Floor of the control cabinet above a gantry's leg. Origin at the leg's axis, x along the bridge, y across, in mm.

- Girders leave 500 across.
- M6 screws into supports at (±195, ±200).
- Six servo drives at x -430, y ±36, ±108 and ±180; M4 pairs 174 apart along x.
- Controller, relay, contactor and supply at x 110, y 145, 55, 5 and -55; M4 pairs 84 apart. Breakers at (-250, 130), 64 apart.
- 120 mm fan at (100, -155), M4 on a 105 square, finger-safe.
- Removable cable plate, 164 x 430, at (-60, 0); M4 at x ±75, y 0 and ±150 from its centre. A hand must reach through.
- M6 earth screw at (42, -20).
- Air must enter from below, out of the rain, at the end away from the fan.
- Units weigh 14 kg; walls are welded on.

All the equipment stands on this sheet, so it is mostly a hole pattern: S235, 768 x 470 x 4 mm, laser-cut flat. The width leaves 15 mm to each girder. Mild steel welds easily to the walls, and those stiffen the part that overhangs the supports under the drives.

The thickness serves the small screws. An M4 thread in 4 mm has almost six turns, enough for units that weigh 14 kg together, so they need no nuts underneath. The earth screw has a plain hole and a nut, fitted before the cabinet is set down.

A 132 x 404 mm opening under the cable plate lets a hand through to draw cables up from the post. The plate laps it by 16 mm at the sides and 13 mm at the ends.

Air comes in by a 12 x 440 mm slot at the end beyond the drives and leaves by the fan. There the outlet is cut as five slots 8 mm wide, which keep fingers out without a separate guard.

The intake is narrow because the drives' feet end 26 mm from the sheet's end. A slot 30 mm wide would fit at x -313, between the drives and the fan, but its air would miss all six drives. At x -536 the 12 mm slot leaves 8 mm of sheet at the end and 6 mm to the feet, and its 5300 mm2 are still more than the outlet's 3800. The filter mat over it has only the 24 mm between the end wall, 2 mm thick, and the feet, so its designer is asked to cut it to 24 x 452 mm. With less than half the area of a 30 x 400 mm slot, the mat clogs sooner.

CAD program (build123d, mm):

```python
"""Cabinet floor, drawn about the sheet's middle, which lies at x -166 from the leg's axis.

The constants count x from the bridge's middle, where the leg's axis is at 6000."""

import math
from build123d import *

def box(w, h, wall, r=None):
    return {"type": "box", "w": w, "h": h, "wall": wall, "r": r or 2 * wall}


def grid(xs, ys):
    return [(x, y) for x in xs for y in ys]


def both(*sizes):
    return [side * size for size in sizes for side in (-1, 1)]


def row(count, pitch, middle=0):
    return [middle + (k - (count - 1) / 2) * pitch for k in range(count)]


def spread(spots, centres):
    return [(x + u, y + v) for x, y in centres for u, v in spots]


CLEAR = {3: 3.4, 4: 4.5, 5: 5.5, 6: 6.6, 8: 9, 10: 11, 12: 13.5, 16: 17.5, 20: 22}
GAUGE = 12000
SADDLE_L = 440
TIE = box(50, 250, 6)
TIE_X = (SADDLE_L - TIE["w"]) / 2
TIE_SCREW_Y = 200
CABINET_XS = (5450, 6218)
CABINET_W = 470
CABINET_FLOOR_T = 4
AMPLIFIER = (160, 60, 183)
AMPLIFIER_X = 5570
AMPLIFIER_YS = row(6, 72)
UNIT_EAR = 14
GLAND_PLATE_X = 5940
GLAND_PLATE_SCREWS = grid(both(75), row(3, 150))
HAND_HOLE = (132, 404)
CABINET_EARTH = (6042, -20)
CABINET_FAN_AT = (6100, -155)
INTAKE = (12, 440)
INTAKE_X = 5464  # between the end wall and the drives' feet, so that the air passes all the drives
CABINET_UNITS = {"Controller": ((70, 130, 100), (6110, 145)), "Safety relay": ((70, 25, 110), (6110, 55)), "Contactor": ((70, 45, 90), (6110, 5)),
                 "Control supply": ((70, 60, 125), (6110, -55)), "Breakers": ((50, 160, 90), (5750, 130))}
FAN_SCREWS = grid(both(52.5), both(52.5))
FAN_SLOT = 8
FAN_SLOT_PITCH = 18
FAN_BORE = 114


def circles(d, spots):
    """Holes in the sketch at hand."""
    with Locations(*spots):
        Circle(d / 2, mode=Mode.SUBTRACT)


CABINET_L = CABINET_XS[1] - CABINET_XS[0]
CABINET_X = sum(CABINET_XS) / 2
CABINET_FEET = grid([GAUGE / 2 + x for x in both(TIE_X)], both(TIE_SCREW_Y))
CABINET_GEAR = [("Servo drive", AMPLIFIER, (AMPLIFIER_X, y)) for y in AMPLIFIER_YS] + [(name, *unit) for name, unit in CABINET_UNITS.items()]


def ear_screws(size, at):
    """Where the screws stand in the two ears of a boxed unit."""
    return [(at[0] + u, at[1]) for u in both((size[0] + UNIT_EAR) / 2)]


def fan_slots(centres):
    """A finger-safe grille in the sketch at hand."""
    for u in row(5, FAN_SLOT_PITCH):
        for x, y in centres:
            with Locations((x + u, y)):
                SlotOverall(round(math.sqrt(FAN_BORE ** 2 - (2 * abs(u) + FAN_SLOT) ** 2)), FAN_SLOT, rotation=90, mode=Mode.SUBTRACT)


tapped = [p for _, size, at in CABINET_GEAR for p in ear_screws(size, at)] + spread(FAN_SCREWS, [CABINET_FAN_AT]) + spread(GLAND_PLATE_SCREWS, [(GLAND_PLATE_X, 0)])
with BuildPart() as floor:
    with BuildSketch():
        Rectangle(CABINET_L, CABINET_W)
        for d, spots in ((CLEAR[6], CABINET_FEET + [CABINET_EARTH]), (4, tapped)):
            circles(d, [(x - CABINET_X, y) for x, y in spots])
        for x, size in ((INTAKE_X, INTAKE), (GLAND_PLATE_X, HAND_HOLE)):
            with Locations((x - CABINET_X, 0)):
                RectangleRounded(*size, 5, mode=Mode.SUBTRACT)
        fan_slots([(CABINET_FAN_AT[0] - CABINET_X, CABINET_FAN_AT[1])])
    extrude(amount=CABINET_FLOOR_T)

result = floor.part
```
